Design the control panel that closes the side of a steel box on a mast, 300 a year. Coordinates are distance out from the mast's face, then height above the box's underside. The box's opening is 190 mm deep and runs from 2 to 416 mm in height, with its two outer corners rounded to 73 mm. The panel sits inside the rim, flush. Four loose M5-threaded bars, each held by a screw through the box's far side, end 3 mm behind the rim, at (20, 20), (173, 80), (171, 355) and (20, 355); no screw may show on the face.

It holds a touch screen (cut-out 118 x 174, bezel 128 x 184), an emergency stop in a 22.3 mm hole with a 60 mm disc, two knobs with 29 mm heads in 22.3 mm holes, and three push buttons and a USB socket in 19.2 mm holes. People hit the stop with a fist.

All the cut-outs are flat work, so this is one laser-cut sheet of DC01, 2 mm thick, which paints well and needs no tool. It is 0.4 mm smaller than the opening at the top, bottom and outer edge, with 72.6 mm corners, so it drops in after coating. It has no fixing holes: six studs welded to its back go into the four bars and two more beside the stop, which are turned onto them before the panel goes in and then screwed fast from the box's far side.

The emergency stop sits near the top at (112, 381), where a fist finds it without crossing the screen; its disc clears the bezel by 11 mm. The USB socket is beside it at (44, 391).

On the four bars alone, the sheet is too weak for that fist. Taken as 500 N between the two upper bars, 151 mm apart, a blow gives 500 x 92 x 59 / 151 = 18,000 N mm. The strip above the screen, less the stop's hole, is 58 mm wide, with a section modulus of 58 x 2² / 6 = 39 mm³: 460 MPa, where DC01 yields at 140 to 280 MPa. So two of the six studs stand beside the stop, at (85, 381) and (139, 381). With the blow spread by the stop's 29.5 mm collar, that leaves 500 x (54 / 4 - 29.5 / 8) / 39 = 126 MPa. The box's designer is asked for two more of the same bars there, each with its screw and a 5.5 mm hole in the box's far side; the box still lacks them, and no panel is made until it has them. The bars are 10 mm hexagons, and their corners pass the stop's contact block, 36 mm wide, by 3 mm.

The screen is centred at (97, 248). The knobs are at 110 mm height, 100 mm apart, so a hand on one doesn't turn the other, and their heads stay 31 mm below the bezel. The three buttons form a row at 46 mm, 50 mm apart. The screen's cut-out has 2 mm corner radii.

CAD program (build123d, mm):

```python
"""Fascia, seen from outside: x runs toward the mast, whose face is at x = -38; y is the height above the floor, with the box's underside at y = 1142; the panel's back is at z = 0."""

import math
from build123d import *

Z = Vector(0, 0, 1)


def sin(degrees):
    return math.sin(math.radians(degrees))


def tan(degrees):
    return math.tan(math.radians(degrees))


MAST_Y = (-35, 122)
MAST_T = 3
COLUMN_FRONT = MAST_Y[0] - MAST_T
BOX_FRONT, BOX_Z, BOX_R, BOX_T = -230, (1142, 1560), 75, 2
SCREEN_AT = (-135, 1390)
SCREEN_CUT = (118, 174)
STOP_AT = (-150, 1523)  # two of the six M5 studs are welded to the back at this height, 27 mm to either side
USB_AT = (-82, 1533)
KNOBS, BUTTONS = [(-184, 1252), (-84, 1252)], [(-184, 1188), (-134, 1188), (-84, 1188)]
PANEL_HOLE, BUTTON_HOLE = 22.3, 19.2  # the 22.3 mm hole is from IEC 60947-5-1


def aim(at, axis, across=None):
    """The place with its origin at a point and its z along an axis."""
    return Plane(origin=at, z_dir=axis, x_dir=across).location


def outline(corners):
    """A face from its corners: (x, y), (x, y, radius), (x, y, -chamfer), or (x, y, "arc") for a point on the arc between its neighbours."""
    points = []
    for before, corner, after in zip(corners[-1:] + corners[:-1], corners, corners[1:] + corners[:1]):
        p, size = Vector(*corner[:2]), corner[2] if len(corner) > 2 else 0
        if size in (0, "arc"):
            points.append((p, size == "arc"))
            continue
        u, v = (Vector(*before[:2]) - p).normalized(), (Vector(*after[:2]) - p).normalized()
        half = u.get_angle(v) / 2
        back = size / tan(half) if size > 0 else -size
        points += [(p + u * back, False), *[(p + (u + v).normalized() * (size / sin(half) - size), True)] * (size > 0), (p + v * back, False)]
    runs = zip(points, points[1:] + points[:1], points[2:] + points[:2])
    face = Face(Wire([Edge.make_three_point_arc(a, b, c) if bulge else Edge.make_line(a, b)
                      for (a, on_arc), (b, bulge), (c, _) in runs if not on_arc and (b - a).length > 1e-6]))
    return face if face.normal_at().Z > 0 else -face


def bosses(points, axis, d, length, mode=Mode.ADD):
    with Locations(*[aim(p, axis) for p in points]):
        Cylinder(d / 2, length, align=(Align.CENTER, Align.CENTER, Align.MIN), mode=mode)


def bores(points, axis, d, depth):
    bosses(points, axis, d, depth, Mode.SUBTRACT)


def holes(d, points):
    """Holes through a plate that lies on XY."""
    bores([(*p, -1) for p in points], Z, d, 100)


def box_face(inset):
    front, low, high, r = BOX_FRONT + inset, BOX_Z[0] + inset, BOX_Z[1] - inset, BOX_R - inset
    return outline([(COLUMN_FRONT, low), (COLUMN_FRONT, high), (front, high, r), (front, low, r)])


with BuildPart() as panel:
    extrude(box_face(BOX_T + 0.4), BOX_T)
    with BuildSketch():
        with Locations(SCREEN_AT):
            RectangleRounded(*SCREEN_CUT, 2)
    extrude(amount=BOX_T, mode=Mode.SUBTRACT)
    holes(PANEL_HOLE, [STOP_AT, *KNOBS])
    holes(BUTTON_HOLE, [USB_AT, *BUTTONS])

result = panel.part
```
